Electrical units in a field robot's cabinet need a common carrier on the rear wall. y runs across from the cabinet's middle, z up from its underside.

1. Inside: 777 mm wide, z from 1.5 to 295.5. The carrier's front may stand 25 mm from the steel rear wall. There is no access behind it.
2. M4 screws, reaching 4 to 5 mm in, at (y; z): 60, 125 and 190; 68 and 232. 255; 83 and 217. 322; 58 and 242. −275; 151 and 265. −52; 43 and 117. −350 and −94; 80.
3. M3 spacers with 6 mm studs at y −55, −115 and −175; z 163 and 253.
4. The units weigh 7 kg; allow five times that for shock.
5. 40 a year.

Because nobody can reach behind the carrier, every fixing must thread into it. That sets the sheet: 4 mm S235 gives each M4 screw 4 mm of thread, over five turns, without nuts.

The plate is laser cut and folded into a shallow channel, 740 mm wide and 272 mm high. Its upper and lower flanges reach back 22.5 mm and are welded to the rear wall. They stiffen the long edges and leave 18.5 mm behind the face, where the M3 studs can stick out.

The shock load is 7 × 9.81 × 5 = 343 N, spread over the width, which is little for this section. All 16 M4 and six M3 holes lie on the flat between the bends. They are drilled in a jig and tapped. The 18.5 mm left at each side gives room to place the plate, but a torch can't get in there, nor into the 10.5 mm below and 11.5 mm above. So the plate is welded to the rear wall before the cabinet's floor and sides go on: the lower flange from below in short stitches, as the wall is only 1.5 mm thick, and the upper flange at its two ends. Two welds there, 10 mm long with a throat of 1.5 mm, carry 2 × 10 × 1.5 × 100 = 3000 N at 100 MPa, far above the 343 N.

CAD program (build123d, mm):

```python
"""Mounting plate. x runs from the cabinet's opening to its rear wall, so y points left as seen from the door."""

from build123d import *

SIDES = (-1, 1)
Z = Vector(0, 0, 1)
ON = (Align.CENTER, Align.CENTER, Align.MIN)
CAB_DEEP = 349
CAB_T = 1.5
PLATE_X, PLATE_W, PLATE_Z, PLATE_T = 325, 740, (22, 274), 4
DRIVE_AT, DRIVE_BOX = [(y, 150) for y in (60, 125, 190)], (55, 150, 110)
LIFT_DRIVER_AT, LIFT_DRIVER_BOX = (255, 150), (45, 120, 80)
CONVERTER_AT, CONVERTER_BOX = (322, 150), (63, 170, 115)
COMPUTER_AT, COMPUTER_BOX = (-275, 208), (150, 100, 60)
CONTACTOR_AT, CONTACTOR_BOX = (-52, 80), (50, 60, 70)
TAB = 7
DIN_AT = (-222, 80)
DIN_SCREWS = (-128, 128)
BOARD_AT = (-115, 208)
BOARD_HOLES = [(x, y) for x in (-60, 0, 60) for y in (-45, 45)]


def outline(points):
    """A polygon; a third number rounds that corner."""
    with BuildSketch() as sketch:
        Polygon(*[p[:2] for p in points], align=None)
        for p in points:
            if len(p) > 2:
                fillet(sketch.vertices().sort_by_distance((*p[:2], 0))[0], p[2])
    face = sketch.face()
    return face if face.normal_at().Z > 0 else -face


def beside(line, gap):
    """A polyline moved to its left."""
    ways = [(Vector(*b) - Vector(*a)).normalized() for a, b in zip(line, line[1:])]
    lefts = [Z.cross(w) for w in ways]
    return [tuple(Vector(*p) + (a + b) * (gap / (1 + a.dot(b))))[:2] for p, a, b in zip(line, lefts[:1] + lefts, lefts + lefts[-1:])]


def band(line, t, r):
    """The section of sheet that is bent along a middle line, with r inside each bend."""
    turns = [0, *((Vector(*b) - Vector(*a)).cross(Vector(*c) - Vector(*b)).Z for a, b, c in zip(line, line[1:], line[2:])), 0]
    left, right = ([(*p, r if turn * s > 0 else r + t) if turn else p for p, turn in zip(beside(line, s * t / 2), turns)] for s in (1, -1))
    return outline(left + right[::-1])


def rounds(points, d, z, plane=Plane.XY, mode=Mode.ADD):
    """Cylinders on a plane, between two heights."""
    with Locations(*[plane.location * Pos(*p, min(z)) for p in points]):
        return Cylinder(d / 2, abs(z[1] - z[0]), align=ON, mode=mode)


def holes(points, d, z=(-200, 200), plane=Plane.XY):
    return rounds(points, d, z, plane, Mode.SUBTRACT)


def tab_screws(at, box):
    return [(at[0], at[1] + s * (box[1] / 2 + TAB)) for s in SIDES]


PLATE_UNITS = [*((at, DRIVE_BOX) for at in DRIVE_AT), (LIFT_DRIVER_AT, LIFT_DRIVER_BOX), (CONVERTER_AT, CONVERTER_BOX), (COMPUTER_AT, COMPUTER_BOX), (CONTACTOR_AT, CONTACTOR_BOX)]
UNIT_SCREWS = [p for at, box in PLATE_UNITS for p in tab_screws(at, box)]
RAIL_SCREWS = [(DIN_AT[0] + y, DIN_AT[1]) for y in DIN_SCREWS]
STANDOFFS = [(BOARD_AT[0] - x, BOARD_AT[1] + y) for x, y in BOARD_HOLES]

mid, back = PLATE_X + PLATE_T / 2, CAB_DEEP - CAB_T
with BuildPart() as p:
    extrude(Plane.XZ * band([(back, PLATE_Z[0] - 8), (mid, PLATE_Z[0] - 8), (mid, PLATE_Z[1] + 8), (back, PLATE_Z[1] + 8)], PLATE_T, PLATE_T), PLATE_W / 2, both=True)
    holes(UNIT_SCREWS + RAIL_SCREWS, 4, (0, CAB_DEEP), Plane.YZ)
    holes(STANDOFFS, 3, (0, CAB_DEEP), Plane.YZ)

result = p.part
```
